Please design the lid of a small humanoid's torso. It closes the box and carries the servo that turns the neck. Datum: the torso's midline, y aft. The side walls' inner faces are at x = ±49.6, and the front and rear faces at y = -57 and 60. The lid rests on flanges 16 mm deep at front and rear, with M2.5 threads at (±27, -47) and (±27, 50).

The servo hangs below with its axis at (0, -12) and its tail end at y = 26.6. Its threaded M2.5 lugs are at (±15, -1) and (±8.5, 23.8). The horn is 22 across. A hump 21 wide, from 12 to 32 behind the axis, rises 3.75 above the mounting face. The neck's base turns on the horn, 5 mm above that face, and sweeps a 24 mm radius. Stall torque is 2.3 N m. A lead with a 12 x 5 mm plug must come up behind the servo. Five a year, indoors.

The neck's base sweeps over two of the lug screws, only 5 mm above the servo's face, so the lid has to be thin. With 1.9 mm sheet and 1.4 mm button heads, 1.7 mm of air remains. A flat laser-cut 5052 plate does it. At stall the worst lug screw sees about 37 N.

The plate is 98.8 x 117 mm, which leaves 0.2 mm to each side wall. One opening clears both horn and hump: a 23 mm circle that runs on, 23 wide, to 32.5 mm behind the axis. The four flange screws get 3.1 mm holes, because their threads sit in folded parts that stray a little. The servo's get 2.7.

The plug measures 13 mm corner to corner, so the cable way is 14 mm. Its grommet has 17 mm lips, and between the servo's tail and the rear flange there are 17.4 mm. That fixes the hole at y = 35.4.

CAD program (CadQuery, mm):

```python
"""Torso top."""

import cadquery as cq

T = 1.9  # the 2 mm sheet in the shop's gauge
FLANGE_HOLE = 10
CLEAR = {2: 2.2, 2.5: 2.7, 3: 3.2}
FLOAT = 3.1  # coarse M2.5 clearance, where a hole meets one across a fold
SMALL = dict(hump=(12, 32, 17.75), lug_x=15, nut_rows=(-11, -28), ear=(8.5, -35.8), horn_d=22)
HALF = 51.5
FRONT = -57
BACK = 60
INNER = HALF - T
FRAME_Y = (FRONT + FLANGE_HOLE, BACK - FLANGE_HOLE)
LID_X = 27
LID_SCREWS = [(x, y) for x in (-LID_X, LID_X) for y in FRAME_Y]
WAY_D = 14  # cable ways
NECK_WAY = (0, 35.4)
NECK_Y = -12


def both(points):
    """The points and their mirror images across x = 0."""
    return [(s * x, y) for x, y in points for s in (1, -1)]


def corner_points(servo):
    return both([(servo["lug_x"], servo["nut_rows"][0]), servo["ear"]])


def servo_opening(servo, screws):
    """The window for a servo's horn and gear hump, with its screw holes."""
    r = servo["horn_d"] / 2 + 0.5
    end = -servo["hump"][1] - 0.5
    window = (
        cq.Workplane("XY")
        .moveTo(r, 0)
        .threePointArc((0, r), (-r, 0))
        .lineTo(-r, end)
        .lineTo(r, end)
        .close()
        .extrude(T)
        .edges("|Z")
        .edges("<Y")
        .fillet(1)
    )
    return window.union(cq.Workplane("XY").pushPoints(screws).circle(CLEAR[2.5] / 2).extrude(T))


top = (
    cq.Workplane("XY", origin=(0, (FRONT + BACK) / 2, 0))
    .rect(2 * INNER - 0.4, BACK - FRONT)
    .extrude(T)
    .edges("|Z")
    .fillet(2)
    .faces(">Z")
    .workplane(origin=(0, 0, T))
    .pushPoints(LID_SCREWS)
    .hole(FLOAT)
    .pushPoints([NECK_WAY])
    .hole(WAY_D)
)
opening = servo_opening(SMALL, corner_points(SMALL))
top = top.cut(opening.rotate((0, 0, 0), (0, 0, 1), 180).translate((0, NECK_Y, 0)))

result = top
```
